- Hollow shaft that takes a motor's torque to a gear's wave generator: 0.96 N m peak, 3,500 rpm.
- Datum: front bearing's front face, z = 0, rear positive.
- Clamped in a row on 17 mm: bearing (z 0 to 4), rotor hub (to 13), spacer (to 14), bearing (to 18), then an M17 × 0.75 nut.
- Key 2 × 2 × 6 mm centred at z = 9.
- Lip seal for an 18 mm shaft, z −5 to −2; it goes on from the front.
- Coupling ring with a 14.42 mm slot, z −9.3 to −7.3, sliding across the shaft.
- Wave generator: bore 14.4 mm, z −15.3 to −9.3, floating 0.2 mm each way, recessed 2.2 mm in front for a 14 × 1 circlip.
- Inside: a 10 mm tube turns at another speed. Its bearing, 9 × 14 × 4.5 mm, sits at z 17 to 21.5 with its outer ring free to slide.
- Gear grease at the front; 1,500 a year.

At 3,500 rpm the seal's lip runs at π × 0.018 × 3,500 / 60 = 3.3 m/s, so its land must be hard and smooth. I turn the shaft from 42CrMo4, mill flats and keyway, harden the land and grind it together with the 17 mm journal.

A 19.6 mm collar locates the front bearing, with undercuts on both sides for the grinding wheel. A sloping ramp leads the seal onto its land.

The flats measure 14.37 mm, held to 0.03 mm each way, so the coupling ring always keeps 0.02 to 0.08 mm of play. The nose is 14 mm, which gives the wave generator its float, and has a groove for the circlip.

The bore is 11 mm, clear of the tube by 0.5 mm. At the rear it opens to 14 mm H7 for the tube's bearing, with 0.5 mm of extra depth. The thread relief over that recess leaves 1 mm of wall, the thinnest place.

The part in build123d (millimetres):

```python
"""Rotor shaft. It is built with its front end on z = 0, 15.3 mm in front of the brief's datum; rear is positive in both.
The Z_ heights count from a plane 12.2 mm in front of that end, so the brief's datum is Z_FRONT_BEARING.
"""

from build123d import *

Z_CAM = 12.2
Z_FRONT_BEARING = 27.5
Z_SHAFT_END = 49
EDGE, LEAD_IN = 0.2, 0.3  # chamfers
CAM_W = 6
CAM_RECESS = (22, 2.2)
CAM_PLAY = 0.1
OLDHAM = (23, 2)
ROTOR_BEARING, TUBE_BEARING, FLOAT = (17, 23, 4), (9, 14, 4.5), 0.5  # the tube bearing's outer ring floats in the shaft
INNER_SHOULDER = 19.6
SHAFT_SEAL, SEAL_RAMP, SHAFT_COLLAR_T, SHAFT_BORE = (18, 24, 3), 1.6, 1.2, 11
NOSE_D = 14
FLATS = 14.4
CLIP_GROOVE = (13.4, 1.1)
FLATS_BAND = 0.03  # plus or minus, across the shaft's flats
KEY_W = 2
KEY_L = 6
KEY_SUNK = 1.2
Z_KEY = 36.5
UNDERCUT_R, UNDERCUT_DEPTH = 0.5, 0.2  # on both sides of the collar
Z_RELIEF = 44.4
RELIEF = (16, 1.3)
Z_COLLAR = Z_FRONT_BEARING - SHAFT_COLLAR_T
Z_OLDHAM = Z_CAM + CAM_W
Z_FLATS = Z_OLDHAM + OLDHAM[1] + CAM_PLAY
Z_CLIP = Z_CAM + CAM_RECESS[1] - CLIP_GROOVE[1]
Z_TUBE_BEARING = Z_SHAFT_END - TUBE_BEARING[2]
UP = (Align.CENTER, Align.CENTER, Align.MIN)


def outline(base, *corners):
    """Half section of a round piece as (radius, height above base). A corner is (diameter, height) or (diameter, height, chamfer)."""
    raw, points = [Vector(c[0] / 2, c[1] - base) for c in corners], []
    for k, corner in enumerate(corners):
        ends = [raw[k] + (raw[j % len(raw)] - raw[k]).normalized() * corner[2] for j in (k - 1, k + 1)] if len(corner) == 3 else [raw[k]]
        points += [(p.X, p.Y) for p in ends]
    return points


def section(points):
    return Face(Wire.make_polygon([(r, 0, z) for r, z in points]))


def ring(bore, outside, z0, z1, edge=0):
    corners = [(bore, z0), (outside, z0), (outside, z1), (bore, z1)]
    return section(outline(0, *[(*c, edge) if edge else c for c in corners]))


JOURNAL_D, Z_LAND_RAMP = ROTOR_BEARING[0] - 0.01, Z_FLATS + 0.4  # a 17 degree ramp leads the seal's lip onto its land
ROTOR_SHAFT = outline(
    Z_CAM, (SHAFT_BORE, Z_CAM, EDGE), (NOSE_D, Z_CAM, EDGE), (NOSE_D, Z_OLDHAM + CAM_PLAY), (ROTOR_BEARING[0], Z_OLDHAM + CAM_PLAY, EDGE),
    (ROTOR_BEARING[0], Z_LAND_RAMP), (SHAFT_SEAL[0], Z_LAND_RAMP + SEAL_RAMP), (SHAFT_SEAL[0], Z_COLLAR), (INNER_SHOULDER, Z_COLLAR), (INNER_SHOULDER, Z_FRONT_BEARING),
    (JOURNAL_D, Z_FRONT_BEARING), (JOURNAL_D, Z_SHAFT_END, 0.5), (TUBE_BEARING[1], Z_SHAFT_END, LEAD_IN), (TUBE_BEARING[1], Z_TUBE_BEARING - FLOAT), (SHAFT_BORE, Z_TUBE_BEARING - FLOAT))
SHAFT_FLATS = FLATS - FLATS_BAND  # the Oldham ring slides on them, also at their widest
UNDERCUTS = [(SHAFT_SEAL[0] - 2 * UNDERCUT_DEPTH, Z_COLLAR - UNDERCUT_R), (ROTOR_BEARING[0] - 2 * UNDERCUT_DEPTH, Z_FRONT_BEARING + UNDERCUT_R)]

with BuildPart() as shaft:
    revolve(section(ROTOR_SHAFT), Axis.Z)
    with BuildSketch(Plane.XZ):
        with Locations([(d / 2 + 1, z - Z_CAM) for d, z in UNDERCUTS]):
            SlotOverall(2, 2 * UNDERCUT_R)
    revolve(axis=Axis.Z, mode=Mode.SUBTRACT)
    for (d, width), z in ((CLIP_GROOVE, Z_CLIP), (RELIEF, Z_RELIEF)):
        revolve(ring(d, SHAFT_SEAL[0], z - Z_CAM, z + width - Z_CAM), Axis.Z, mode=Mode.SUBTRACT)
    with PolarLocations(SHAFT_FLATS / 2 + 1, 2):
        Box(2, FLATS, Z_FLATS - Z_CAM, align=UP, mode=Mode.SUBTRACT)
    with BuildSketch(Plane.YZ.offset(ROTOR_BEARING[0] / 2 - KEY_SUNK)):
        with Locations((0, Z_KEY - Z_CAM)):
            SlotOverall(KEY_L + 0.1, KEY_W, rotation=90)
    extrude(amount=KEY_W, mode=Mode.SUBTRACT)

result = shaft.part
```
